A depth sensor looks out of the side of our cleaning robot, from behind the shell. It needs a neat funnel-shaped surround that closes the gap between shell and sensor. 3,000 a year.

Datum: the shell's outer face, at the middle of its window. The window is 88 mm long (front to rear) and 80 mm high with 8 mm corners, in a 3.7 mm wall, and opens outward by 1°. The sensor's face is 48 mm long and 50 mm high. It lies 21 mm behind the datum, its middle 7 mm to the rear and 10 mm up. At least 40 × 38 mm of it must stay open.

Measured from the outer edge of that opening, the view must be free for 50° forward, 50° down, 30° to the rear and 15° up. The surround may stand out by 1.5 mm at most. It carries no load but gets wiped with detergent.

This is a cover with no load, so ABS with walls of about 2 mm will do, and the shape comes from the sensor's view. The flared walls thicken toward the floor, to 2.8 mm at most.

The floor is 20 mm deep, about 1 mm short of the sensor. It sits up and to the rear with the sensor, so the four walls flare unequally: widest toward the front and the bottom, where the view is widest. From the window's edge to the rim that gives about 54° forward and down, 34° to the rear and 20° up.

The window in the floor is 44 × 42 mm. The sensor's larger face covers it from behind.

At the shell a short straight collar fills the 88 × 80 mm opening. A lip 1.2 mm thick laps over the shell by 2 mm all round. It hides the joint and gives the adhesive a face to sit on.

Every wall opens outward, so a plain two-plate mould makes it.

The model, in CadQuery:

```python
"""Side recess."""

import cadquery as cq

HALF = 210
RECESS_Y, RECESS_Z, RECESS_FLOOR = (-80, 8), (267, 347), -190


def outline(y, z, r, x, inset=0):
    """A rounded rectangle at height x over the YZ plane, drawn in all round by inset."""
    return (
        cq.Sketch()
        .rect(y[1] - y[0] - 2 * inset, z[1] - z[0] - 2 * inset)
        .vertices()
        .fillet(r - inset)
        .moved(cq.Location(((y[0] + y[1]) / 2, (z[0] + z[1]) / 2, x)))
    )


def side_recess_form(inset):
    """About the shell's outer face, x pointing in, y to the rear and z up. The window's middle lies at y = -36, z = 307.
    Its collar is bonded into the shell's window."""
    floor_y = (RECESS_Y[0] + 22, RECESS_Y[1] - 8)
    floor_z = (RECESS_Z[0] + 24, RECESS_Z[1] - 3)
    return (
        cq.Workplane("YZ")
        .placeSketch(
            outline(RECESS_Y, RECESS_Z, 8, -1.2, inset - 0.02),
            outline(RECESS_Y, RECESS_Z, 8, 4 - inset / 2, inset + 0.07),
            outline(floor_y, floor_z, 7, HALF + RECESS_FLOOR - inset, inset),
        )
        .loft(ruled=True)
    )


SIDE_EYE = ((RECESS_Y[0] + RECESS_Y[1]) / 2 + 7, (RECESS_Z[0] + RECESS_Z[1]) / 2 + 10)

collar = cq.Workplane("YZ").placeSketch(outline(RECESS_Y, RECESS_Z, 8, -1.2, -2)).extrude(1.2)
eye = (
    cq.Workplane("YZ", origin=(12, *SIDE_EYE))
    .rect(44, 42)
    .extrude(25 - 12)
    .edges("|X")
    .fillet(4)
)

recess = side_recess_form(0).union(collar).cut(side_recess_form(2)).cut(eye)

result = recess
```
